Keep workshop dust off an optical encoder inside a motor's rear housing, at up to 85 °C. Heights run from the plane on which the cap's rim rests.

The base below has a centring lip, 57.8 mm across and 1.3 high. Two spring hooks stand opposite each other; their barbs are about 6 mm wide, reach a 29.4 mm radius, and lie from 8.0 to 10.2 mm. A quarter turn from them, six thin wires leave between two posts, which are 13.8 mm wide overall at the foot, 7 high, and lean inward by 5°.

The encoder's tallest part reaches 11.5 mm. The housing's lid, which is recessed over the cap, is 14.9 mm up there, and a sponge ring, 55 mm outside and 47 inside, presses on the cap's top. Stay within a 62 mm circle. The cap should come off for service without tools that cut or pry. We need 20,000 a year.

A thin shell that snaps over hooks at 85 °C is a job for polycarbonate, injection moulded with 1.2 mm walls.

The bore is 58 mm at the rim, 0.1 mm clear of the lip all round, and the outside is 60.4 mm. The cap is 13.5 mm high. Inside, that leaves 0.8 mm over the tallest encoder part; outside, 1.4 mm under the lid. The top stays flat out to nearly 56 mm, so the sponge ring lies fully on it.

Two windows, 6.5 mm wide and 2.8 high, catch the barbs. Their lower edge is at 7.9 mm, 0.1 below the barb, and the sponge takes up that play. Pressing the hooks in through the windows frees the cap. Two slides in the mould form them.

A notch, 14 mm wide and 7.5 high, lets the wires out. Its sides lean 5° like the posts, which stand just inside them.

The part in FreeCAD (millimetres):

```python
"""Dust cap."""

import FreeCAD as App
import Part
from FreeCAD import Vector
from math import radians, tan

BASE_T = 1.5
HOOK_Y = 27.4
HOOK_Z = 9.5
CAP_ID, CAP_T, CAP_H, CAP_DRAFT = 58, 1.2, 13.5, 1
CAP_NOTCH_W, CAP_NOTCH_H, CAP_NOTCH_DRAFT, CAP_WINDOW_W, CAP_WINDOW_H, CAP_LATCH_PLAY = 14, 7.5, 5, 6.5, 2.8, 0.1


def slope(angle):
    return tan(radians(angle))


def cap_notch():
    """The way out for the encoder wires."""
    x0, x1 = -CAP_ID, -CAP_ID / 2 + 3
    y0 = CAP_NOTCH_W / 2
    y1 = y0 - CAP_NOTCH_H * slope(CAP_NOTCH_DRAFT)
    outline = Part.makePolygon([
        Vector(x0, -y0, 0),
        Vector(x0, y0, 0),
        Vector(x0, y1, CAP_NOTCH_H),
        Vector(x0, -y1, CAP_NOTCH_H),
        Vector(x0, -y0, 0),
    ])
    return Part.Face(outline).extrude(Vector(x1 - x0, 0, 0))


def cap_window(reach=CAP_ID / 2 + 3):
    """The window that a hook catches in, toward +Y."""
    corner = Vector(-CAP_WINDOW_W / 2, HOOK_Y, HOOK_Z - BASE_T - CAP_LATCH_PLAY)
    return Part.makeBox(CAP_WINDOW_W, reach - HOOK_Y, CAP_WINDOW_H, corner)


def cap_body(inset):
    r, h = CAP_ID / 2 + CAP_T - inset, CAP_H - inset
    body = Part.makeCone(r, r - h * slope(CAP_DRAFT), h)
    rim = [e for e in body.Edges if e.BoundBox.ZMin > h - 0.01]
    return body.makeFillet(2 - inset, rim)


cap = cap_body(0).cut(cap_body(CAP_T))
cap = cap.cut(cap_notch())
for angle in (0, 180):
    cap = cap.cut(cap_window().rotated(Vector(0, 0, 0), Vector(0, 0, 1), angle))

result = cap
Part.show(result)
```
